A five-barrel toy dart launcher must stop after each shot. Its motor turns a cam that releases one dart every 72 degrees. We need something on the cam's hub that works a leaf switch at each release and leaves it free in between.

From the cam's axis:

- The hub is 8.0 mm round, with one flat 3.2 mm from the axis on the side of the cam's release step. The seat is 2.8 mm long and narrows by 0.6 degrees a side toward the hub's end. The part must stay on without a fastener.
- One barrel is at 0 degrees. The switch is at 180 degrees. Its bronze leaf rests 11.6 mm out, and its case begins at 14.05 mm.
- Fixed parts lie above and below, 3.4 mm apart.

The only load is the leaf's light spring. Volume is 60,000 a year.

Five releases a turn call for five lobes. With a barrel at 0 degrees and the switch opposite, the lobes are set at 180 degrees and every 72 degrees from there, so one is on the leaf each time the step reaches a barrel.

The disc between them has a radius of 10.3 mm and clears the resting leaf by 1.3 mm. The lobes reach 12.5 mm. They push the leaf out by 0.9 mm and stay 1.5 mm short of the switch's case. Their flanks slope, so the leaf rides up instead of catching.

The wheel is 2.8 mm thick, which fills the hub's seat and leaves 0.6 mm of the space free. Its D-shaped bore is 0.06 mm tighter than the hub, so it presses on, and the flat sets its angle.

Acetal slides easily on bronze and gives a little in the press fit. It is injection moulded.

CAD program (CadQuery, mm):

```python
"""Index wheel. The cam's axis is z, with its release step on +x; the wheel lies from z = -63.1 to -60.3."""

import cadquery as cq

WALL = 2
DRAFT, PIN_DRAFT = 0.75, 0.6  # on ribs, bosses and windows
OUTPUT_W = 3.8
GEAR_STEP = 2.2
CASE_FLOOR = 1.5
LID_T = 1.4
HAND_STAGES = 4
HAND_CASE_Z = -46
BARRELS = 5
MUZZLE_Z = -103.5
CAM_HUB_D = 8.4
CAM_FLAT = 3.2
INDEX_R, INDEX_LOBE, INDEX_T = 10.3, [(9, -3), (12.5, -0.8), (12.5, 0.8), (9, 3)], 2.8
INDEX_LOBE_R = 0.5


def gear_level(k):
    return CASE_FLOOR + 0.4 + GEAR_STEP * k


def case_height(stages):
    return gear_level(stages - 1) + OUTPUT_W + 0.3


HAND_LID_Z = HAND_CASE_Z - case_height(HAND_STAGES) - LID_T
STUB_Z = HAND_LID_Z - 0.2
MUZZLE_FLOOR = MUZZLE_Z + WALL
RAMP_FOOT = MUZZLE_FLOOR + 0.5
CAM_TOP = STUB_Z - 0.1


def cam_hub(tight=0.0):
    """The launcher cam's hub, with the flat at its top."""
    x0 = CAM_FLAT - tight / 2
    flat = (
        cq.Workplane("XY", origin=(0, 0, CAM_TOP - INDEX_T))
        .moveTo((x0 + 6) / 2, 0)
        .rect(6 - x0, 12)
        .extrude(INDEX_T + 1, taper=-PIN_DRAFT)
    )
    return (
        cq.Workplane("XY", origin=(0, 0, RAMP_FOOT))
        .circle((CAM_HUB_D + 0.4 - tight) / 2)
        .extrude(CAM_TOP - RAMP_FOOT, taper=PIN_DRAFT)
        .cut(flat)
    )


def make_index_wheel():
    base = cq.Workplane("XY", origin=(0, 0, CAM_TOP - INDEX_T))
    wheel = base.circle(INDEX_R).extrude(INDEX_T, taper=DRAFT)

    # One lobe a barrel: each works the switch as a dart is released, so that the motor stops
    profile = cq.Sketch().polygon(INDEX_LOBE + INDEX_LOBE[:1]).vertices(">X").fillet(INDEX_LOBE_R).reset()
    lobe = base.placeSketch(profile).extrude(INDEX_T, taper=DRAFT, combine=False)
    for k in range(BARRELS):
        wheel = wheel.union(lobe.rotate((0, 0, 0), (0, 0, 1), 180 + 360 * k / BARRELS))

    return wheel.cut(cam_hub(0.06))


result = make_index_wheel()
```
